- Holds an air cylinder by its front end on the base plate of a screwdriver. Four per machine, 48 a year.
- Cylinder: 47 mm square, rod 12 mm, four M6 threads in its front on a square of 32.5 mm. Datum: its axis.
- The base plate is steel, 12 mm thick, parallel to the axis and 24 mm from it. It can be drilled, and its back is free for screw heads.
- Moving parts pass close by: 27.5 mm from the axis on the side away from the base plate, and 28 mm below it.
- The rod drives a plate, which comes back to 25 mm in front of the cylinder's front.
- The cylinder pushes with 480 N, many times an hour, and the mount takes the reaction.
- It must come off together with the cylinder.

Moving parts on two sides leave no room for a flange or foot, so the mount is a plain block no larger than the cylinder's front: 47 mm high, 47.5 mm wide and 15 mm thick. It reaches 23.5 mm from the axis toward the moving parts, and on the other side it stands on the base plate.

Four M6 screws go through it into the cylinder. Their heads stand 6 mm out of the block, which leaves 4 mm to the plate on the rod when it is drawn in. Two more come through the base plate into its edge. These sit 6.5 mm above and below the axis, which leaves about 3.4 mm of metal between them and the cylinder's screws, and their holes stop short of the 14 mm bore for the rod.

The push acts 24 mm from the base: 11.5 N·m over half the thickness, 7.5 mm, is about 770 N on each edge screw. That is light for M6 in 6061-T6. The block is milled from plate in two set-ups; the edge holes are made in a jig.

The part in FreeCAD (millimetres):

```python
"""Cylinder mount. Takes the approach cylinder by the four threads in its front.
The cylinder's axis runs along y at x = 51, z = 58, with its front on y = -365 and its rod toward +y. The base plate's face is x = 75, and z is up."""

import FreeCAD as App
import Part
from FreeCAD import Vector

X = Vector(1, 0, 0)
Y = Vector(0, 1, 0)


class Bolts:
    """A set of screws: where their heads bear, and the way their shanks point."""

    def __init__(self, d, length, seats, way):
        self.d = d
        self.length = length
        self.seats = seats
        self.way = way


def pair(half, middle=0):
    return [middle - half, middle + half]


def grid(xs, ys, zs):
    xs, ys, zs = (v if isinstance(v, (list, tuple)) else [v] for v in (xs, ys, zs))
    return [(x, y, z) for x in xs for y in ys for z in zs]


PITCH = {3: 0.5, 4: 0.7, 5: 0.8, 6: 1, 8: 1.25, 10: 1.5, 20: 2.5}
CLEARANCE = {3: 3.4, 4: 4.5, 5: 5.5, 6: 6.6, 8: 9, 10: 11}

GUIDE_HEIGHT = 30
SMALL_SQUARE = 60
HALF = SMALL_SQUARE / 2
SLIDE_T = 15
BASE_T = 12
BASE_X = HALF + SLIDE_T + GUIDE_HEIGHT
CYLINDER = 47
ROD_D = 12
CYLINDER_HOLES = 32.5
CYLINDER_Z = 58
APPROACH_X = BASE_X - CYLINDER / 2 - 0.5
APPROACH_Y = -365
MOUNT_T = 15
APPROACH_BOLTS = Bolts(6, 25, grid(pair(CYLINDER_HOLES / 2, APPROACH_X), APPROACH_Y + MOUNT_T, pair(CYLINDER_HOLES / 2, CYLINDER_Z)), -Y)
MOUNT_BOLTS = Bolts(6, 22, grid(BASE_X + BASE_T, APPROACH_Y + MOUNT_T / 2, pair(6.5, CYLINDER_Z)), -X)


def rounds(points, way, d, length):
    return [Part.makeCylinder(d / 2, length, Vector(*p), way) for p in points]


def clearance(b):
    return rounds(b.seats, b.way, CLEARANCE[b.d], b.length)


def tapped(b):
    return rounds(b.seats, b.way, b.d, b.length + 4 * PITCH[b.d])


left = APPROACH_X - CYLINDER / 2
block = Part.makeBox(BASE_X - left, MOUNT_T, CYLINDER, Vector(left, APPROACH_Y, CYLINDER_Z - CYLINDER / 2))
corners = [e for e in block.Edges if abs(e.BoundBox.YLength - MOUNT_T) < 0.01]
mount = block.makeFillet(2, corners)

holes = rounds([(APPROACH_X, APPROACH_Y, CYLINDER_Z)], Y, ROD_D + 2, MOUNT_T)
holes += clearance(APPROACH_BOLTS)
holes += tapped(MOUNT_BOLTS)

result = mount.cut(holes).removeSplitter()
Part.show(result)
```
